Each track of a model tank is driven by two toothed rings on one shaft. This is the outboard ring with its hub; 2,000 a year. Distances are in mm along the shaft, outboard positive; zero lies 1.4 inboard of the track windows' centre.

- Track: 18 pins 9.8 apart round the sprocket, with a window at every second link, 4.9 along by 3.6 across at the links' inner face, narrowing to 3.45 by 3.3 at the outer face, 2.7 further out. The links' inner face lies 1.6 inside the pins' line.
- Shaft: 8 diameter, with a flat 3 from its axis; it ends at -0.2. An M3 screw with a washer 12 x 1 must clamp this part endwise.
- The inboard ring's hub meets it at -11.4, 13.2 across.
- A hub cap needs a 13 bore, 3.9 deep, over the washer.
- A road wheel turns at -1.5 and below, from 16 off the axis outward when it is lifted.
- Torque 1.75 N m, perhaps all on this ring.
- Scale look: five spokes, eighteen rim bolts. Sand and damp.

Nine teeth, five spokes and eighteen bolt heads in one piece call for a die casting, in zinc. Only the cap's bore and the D for the shaft are cut afterwards.

The ring is 2.8 mm thick, which leaves 0.4 mm each side at the inner mouth of the track's windows and about 0.25 mm at their outer end, which the teeth's tips just pass. Its back is flat at zero, so the road wheel passes 1.5 mm behind it. Only the hub's barrel reaches inboard, to the joint at -11.4.

That barrel also gives the D its length. With the whole 1.75 N m on about 10.8 mm of flat, the edge pressure is near 70 MPa, which zinc takes. The spokes are 3.8 mm wide at the face and deepen toward the hub; even a fifth of the full torque as bending gives less than 40 MPa at the root.

The washer's seat stands at 0.2, which is 0.4 mm beyond the shaft's end, so the screw clamps the sprocket and not the shaft. The 13 mm bore above it takes washer, screw head and cap.

The model, in CadQuery:

```python
"""Outer sprocket."""

import math
import cadquery as cq

DRAFT = 2  # on die castings
TRACK_OUT = 88  # middle of the running gear
RING_Y = (-15.8, 16.8)
TEETH = 9
RING_R, RING_T, RING_BORE_R = 26, 2.8, 18.3
TOOTH = [(25.5, 2.6), (26.3, 2.15), (27.8, 1.75), (29.2, 1.05)]  # radius, half width
RING_BOLTS = (22.5, 18, 2.3, 2.3, 1.1)
SPOKES, SPOKE_WIDTH, SPROCKET_HUB_R, SPROCKET_HUB = 5, 4, 10, 4.1
SPROCKET_SEAT, SPROCKET_JOINT, SPROCKET_BARREL_R = 103.6, 92, 6.6
SPROCKET_RECESS_D = 13
OUTER_RING_OUT = TRACK_OUT + RING_Y[1] - RING_T / 2  # the outer ring passes the first road wheel by 1.5 mm
SHAFT_D = 8
SHAFT_FLAT = 3


def spin(profile):
    """Revolves (radius, height) points about Z."""
    return cq.Workplane("XZ").polyline(profile).close().revolve(360, (0, 0), (0, 1))


def bolt_heads(radius, count, d, level, height, start=0):
    """A ring of cast bolt heads."""
    head = cq.Solid.makeCone(d / 2 + 0.05, d / 2 - 0.25, height + 0.3)
    return (
        cq.Workplane("XY", origin=(0, 0, level - 0.3))
        .polarArray(radius, start, 360, count)
        .eachpoint(lambda loc: head.moved(loc), True)
    )


def toothed_ring():
    ring = spin([
        (RING_R, 0),
        (RING_R - 0.05, RING_T),
        (RING_R - 1.2, RING_T),
        (RING_R - 1.5, RING_BOLTS[3]),
        (RING_BORE_R + 2, RING_BOLTS[3]),
        (RING_BORE_R + 1.6, RING_T + 0.4),
        (RING_BORE_R + 0.15, RING_T + 0.4),
        (RING_BORE_R, 0),
    ])
    tooth = (
        cq.Workplane("XY")
        .polyline([(r, -w) for r, w in TOOTH] + TOOTH[::-1])
        .close()
        .extrude(RING_T, taper=1)
        .val()
    )
    teeth = (
        cq.Workplane("XY")
        .polarArray(0, 0, 360, TEETH)
        .eachpoint(lambda loc: tooth.moved(loc), True)
    )
    return ring.union(teeth)


def shaft_hole(start, end):
    """The D that takes the output shaft and its flat."""
    r, flat = SHAFT_D / 2 + 0.01, SHAFT_FLAT + 0.01
    y = math.sqrt(r**2 - flat**2)
    return (
        cq.Workplane("XY", origin=(0, 0, start))
        .moveTo(flat, -y)
        .lineTo(flat, y)
        .threePointArc((-r, 0), (flat, -y))
        .close()
        .extrude(end - start)
    )


seat, joint, recess = SPROCKET_SEAT - OUTER_RING_OUT, SPROCKET_JOINT - OUTER_RING_OUT, SPROCKET_RECESS_D / 2

web = spin([
    (SPROCKET_HUB_R - 1, 0),
    (RING_BORE_R + 1, 0),
    (RING_BORE_R + 1, RING_T - 0.2),
    (SPROCKET_HUB_R - 1, SPROCKET_HUB - 0.1),
])
windows = (
    cq.Sketch()
    .circle(RING_BORE_R + 0.1)
    .circle(SPROCKET_HUB_R - 0.5, mode="s")
    .parray(RING_BORE_R - 4, 0, 360, SPOKES)
    .rect(12, SPOKE_WIDTH - 0.2, mode="s")
    .reset()
    .vertices()
    .filter(lambda v: math.hypot(v.X, v.Y) > RING_BORE_R - 1)
    .fillet(2.2)
)
web = web.cut(
    cq.Workplane("XY", origin=(0, 0, SPROCKET_HUB))
    .placeSketch(windows)
    .extrude(-SPROCKET_HUB, taper=DRAFT + 1)
)

hub = spin([
    (SPROCKET_HUB_R, 0),
    (SPROCKET_HUB_R - 0.1, SPROCKET_HUB),
    (recess + 0.3, SPROCKET_HUB),
    (recess, SPROCKET_HUB - 0.3),
    (recess, seat),
    (0, seat),
    (0, joint),
    (SPROCKET_BARREL_R, joint),
    (SPROCKET_BARREL_R + 0.4, -2.2),
    (SPROCKET_HUB_R - 0.8, 0),
])

result = (
    web.union(toothed_ring())
    .union(bolt_heads(*RING_BOLTS, start=10))
    .union(hub)
    .cut(shaft_hole(joint, SPROCKET_HUB))
)
```
